A robotic mower of 8 kg runs into trees at 0.37 m/s, and this piece, one on each of 50,000 mowers a year, goes round its nose and flanks to take the knock (0.55 J, about 220 N at its peak if it springs in by 5 mm) and to keep feet away from the blades. With x toward the tail from the rear axle and z from the ground, it hangs under seven screw bosses at z 126, at (−386, 0), (−355, ±87), (−240, ±136) and (−135, ±136), round a chassis 244 mm wide, and must clear 200 mm tyres centred at x 0, z 100 and leave a driver's way to screws at (−276, ±138) and (−150, ±142). On the left flank, centred at x −252, it holds two charging strips by upright tabs of 6.3 × 0.8 mm, 60 mm apart, in rows 6 and 25 mm in from the flank, at z 71 and 78; wet grass and sun are constant. The mower's shell comes down outside the skirt's upper part and must stay clear of it; its lower edge runs at z 82 at the nose, 108 above the strips and 129 by the tyres.

Repeated knocks call for a tough plastic that gives, so this is polypropylene, moulded 3 mm thick. It must be an impact copolymer stabilised against ultraviolet light, as plain polypropylene turns brittle in the sun and would then crack at a knock. The outline reaches 441 mm ahead of the axle, and the foot runs 33 mm above the ground with a raised lip 5 mm high.

A hidden deck at z 126 takes the seven screws and has four 10 mm holes for the driver. Above the bumper a bevel climbs from z 66 to 77 and leads into a slot 25 mm deep, whose upper side is the shell's lower edge. The lower strip lies on the bevel and the upper one stands at the back of the slot, each in two slits.

Ahead of each wheel the skirt rises into a full block, closed by a wall toward the tyre. Its rear edge keeps 6 mm from the tread at the nearest point: √(99² + 39²) − 100.

CAD program (CadQuery, mm):

```python
"""Skirt."""

import math
import cadquery as cq

WALL = 3.0  # large mouldings
BIG_SCREW = 3.9  # thread-forming screws of the housing
SMALL_SCREW = 2.9  # smaller screws of the mower; the skirt has none
CLEAR = {BIG_SCREW: 4.6, SMALL_SCREW: 3.5, 3: 3.4, 4: 4.5}
SHELL_POSTS = [(-276, 138, 172), (-150, 142, 196), (95, 127, 170)]  # x, y, z of the shell's screws; the first two, with their mirror images, lie above the skirt's deck
TUB_PLAN = [(-372, 62, 30), (-265, 122, 30), (90, 122, 30)]
BOSS_OUT = 13.5  # screws stand so far outside the wall
BOSS_FOOT_Z = 126
SKIRT_PLAN = [(-440, 78, 150), (-362, 161, 95), (-178, 192, 250), (-80, 193, 40)]
SKIRT_Z = 33
SKIRT_LIP = 5  # raised edge along its foot
SKIRT_HEEL = [(-111, 33), (-105, 66)]  # front of the lip where it turns up the rear edge: x, z
SKIRT_LEDGE = (66, 77, 12, 25)  # foot and top of the bevel, its width, depth of the slot
SKIRT_BLOCK = (-196, 93, 110, 12)  # front x, foot and top of its round, width of the round
SKIRT_END = [(-110, 33), (-96, 43), (-99, 61), (-122, 91), (-124, 140)]  # rear edge: x, z
STRIP = (90, 0.8, 10, 30)  # length, thickness, width, half distance of the legs
STRIP_ALONG = 112  # middle of the strips along the straight of the flank
STRIP_LEG = (6.3, 15)  # tabs 6.3 x 0.8 to DIN 46244: width, length


def both(points):
    """Each place and its mirror image on the other flank."""
    return [(p[0], side * p[1]) for p in points for side in ((-1, 1) if p[1] else (1,))]


def across(points):
    """A side outline (x, z), drawn across the mower."""
    return cq.Workplane("XZ", origin=(0, 300, 0)).polyline(points).close().extrude(600)


def along(points, x0, x1):
    """A cross outline (y, z), drawn along the mower."""
    return cq.Workplane("YZ", origin=(x0, 0, 0)).polyline(points).close().extrude(x1 - x0)


def rods(places, d, z0, z1):
    return cq.Workplane("XY", origin=(0, 0, z0)).pushPoints(places).circle(d / 2).extrude(z1 - z0)


def shifted(points, offsets):
    """A chain of points, each of its sides moved to the right by its offset."""
    points = [cq.Vector(*p) for p in points]
    ways = [(b - a).normalized() for a, b in zip(points, points[1:])]
    moves = [cq.Vector(w.y, -w.x) * d for w, d in zip(ways, offsets)]
    out = [points[0] + moves[0]]
    for p, u, v, m, n, d, e in zip(points[1:], ways, ways[1:], moves, moves[1:], offsets, offsets[1:]):
        turn = u.cross(v).z
        if d == e or abs(turn) < 0.15:
            out.append(p + (m + n) * (1 / (1 + u.dot(v))))
        else:
            out.append(p + m + u * ((n - m).cross(v).z / turn))
    return [*out, points[-1] + moves[-1]]


def lowered(points, wall):
    """A side profile (x, z), nose to tail, moved inward by wall."""
    return [(p.x, p.y) for p in shifted(points, [wall] * (len(points) - 1))]


def outline(plan, inset=0.0, z=0.0):
    """The whole outline of a plan with straight sides and round corners."""
    ring = [*plan, *((x, -y, r) for x, y, r in plan[::-1])]
    corners = shifted([p[:2] for p in (ring[-1], *ring, ring[0])], [inset] * (len(ring) + 1))[1:-1]
    arcs = []
    for k, (corner, (_, _, radius)) in enumerate(zip(corners, ring)):
        u, v = ((corners[j % len(ring)] - corner).normalized() for j in (k - 1, k + 1))
        half, r = u.getAngle(v) / 2, max(radius - inset, 0.5)
        reach = r / math.tan(half)
        arcs.append((corner + u * reach, corner + (u + v).normalized() * (r / math.sin(half) - r), corner + v * reach))
    path = cq.Workplane("XY", origin=(0, 0, z)).moveTo(arcs[0][0].x, arcs[0][0].y)
    for (_, middle, end), (start, _, _) in zip(arcs, [*arcs[1:], arcs[0]]):
        path = path.threePointArc((middle.x, middle.y), (end.x, end.y)).lineTo(start.x, start.y)
    return path.close().val()


def slab(plan, levels):
    """That outline lofted through levels (z, inset)."""
    return cq.Workplane(obj=cq.Solid.makeLoft([outline(plan, inset, z) for z, inset in levels], True))


def skirt_body(wall=0.0):
    """The skirt as a solid: a bumper with a bevel and a slot, and a block ahead of each wheel; with wall, the room inside it."""
    foot, top, bevel, deep = SKIRT_LEDGE
    x, low, high, blend = SKIRT_BLOCK

    def inward(profile):
        moved = lowered([p[::-1] for p in profile], wall)[:-1]
        return [*((z, i) for i, z in moved), (profile[-1][0], profile[-1][1] + wall)]

    lip = [(SKIRT_Z - 2 * wall, -1), (SKIRT_Z + SKIRT_LIP, -0.8), (SKIRT_Z + SKIRT_LIP + 1.2 + wall, 0.2)]
    bumper = [*lip, (low, 1.5), (low + 7, 3.5), (high - 4, blend - 3), (high, blend + 1), (BOSS_FOOT_Z - wall, blend + 2)]
    slot = [(2 * foot - top, 1 - bevel), (top, 1 + bevel), (top + 0.5, deep), (BOSS_FOOT_Z + 10, deep + 1.5)]
    front = lowered([(-480, 58), (x - 22, 58), (x + 16, 97), (x + 22, 108), (x + 26, BOSS_FOOT_Z + 5)], wall)
    recess = across([*front, (-480, front[-1][1])]).cut(slab(SKIRT_PLAN, inward(slot)))
    return slab(SKIRT_PLAN, inward(bumper)).cut(recess)


def skirt_end():
    """All that lies behind the skirt's rear edge."""
    return across([*SKIRT_END, (0, SKIRT_END[-1][1]), (0, SKIRT_Z)])


def wheel_wells(wall):
    """The walls that close the skirt ahead of the wheels."""
    edge = SKIRT_END[1:]
    inner, foot, y = lowered(edge, -wall), edge[0][1], TUB_PLAN[1][1] + 3
    side = across([(inner[0][0], foot), *inner[1:], (0, inner[-1][1]), (0, foot)]).intersect(
        along([(y + 1.2, foot), (250, foot), (250, 150), (y, 150)], -200, 10)
    )
    return side.union(side.mirror("XZ"))


def flank_place():
    """On the straight of the left flank: X along it toward the tail, Y inward."""
    a, b = (cq.Vector(x, -y) for x, y, r in SKIRT_PLAN[1:3])
    way = (b - a).normalized()
    return cq.Plane(origin=a + way * STRIP_ALONG, xDir=way, normal=(0, 0, 1))


def strip_seats():
    """Inner face of the legs and height of the skirt there, for the lower and the upper strip."""
    foot, top, bevel, deep = SKIRT_LEDGE
    return (6, foot + 5 * (top - foot) / bevel), (deep - 0.4, top + 0.5)


def on_bow(share):
    """A screw's place beside the slanted wall of the nose."""
    a, b = shifted([p[:2] for p in TUB_PLAN[:2]], [-BOSS_OUT])
    return (a + (b - a) * share).toTuple()[:2]


def skirt_screws():
    side = TUB_PLAN[1][1] + BOSS_OUT
    return both([(TUB_PLAN[0][0] - BOSS_OUT, 0), on_bow(0.22), (-240, side), (-135, side)])


_, t, _, leg_x = STRIP
slots = (
    cq.Workplane(flank_place())
    .pushPoints([(x, y - t, z - 7) for y, z in strip_seats() for x in (-leg_x, leg_x)])
    .box(STRIP_LEG[0], t, 10, centered=(True, False, False))
)
heel = slab(SKIRT_PLAN, [(SKIRT_Z + 1, -0.9), (SKIRT_HEEL[1][1], -0.3)]).intersect(
    across([*SKIRT_HEEL, (0, SKIRT_HEEL[1][1]), (0, SKIRT_Z)])
)
skirt = (
    skirt_body()
    .union(heel)
    .cut(skirt_body(WALL).cut(wheel_wells(WALL)))
    .cut(skirt_end())
    .cut(slab(TUB_PLAN, [(110, -2), (130, -2.4)]))
    .cut(rods(skirt_screws(), CLEAR[BIG_SCREW] + 0.6, BOSS_FOOT_Z - WALL - 1, BOSS_FOOT_Z + 1))
    .cut(rods(both(SHELL_POSTS[:2]), 10, BOSS_FOOT_Z - WALL - 1, BOSS_FOOT_Z + 1))  # a driver reaches the shell's screws
    .cut(slots)
)

result = skirt
```
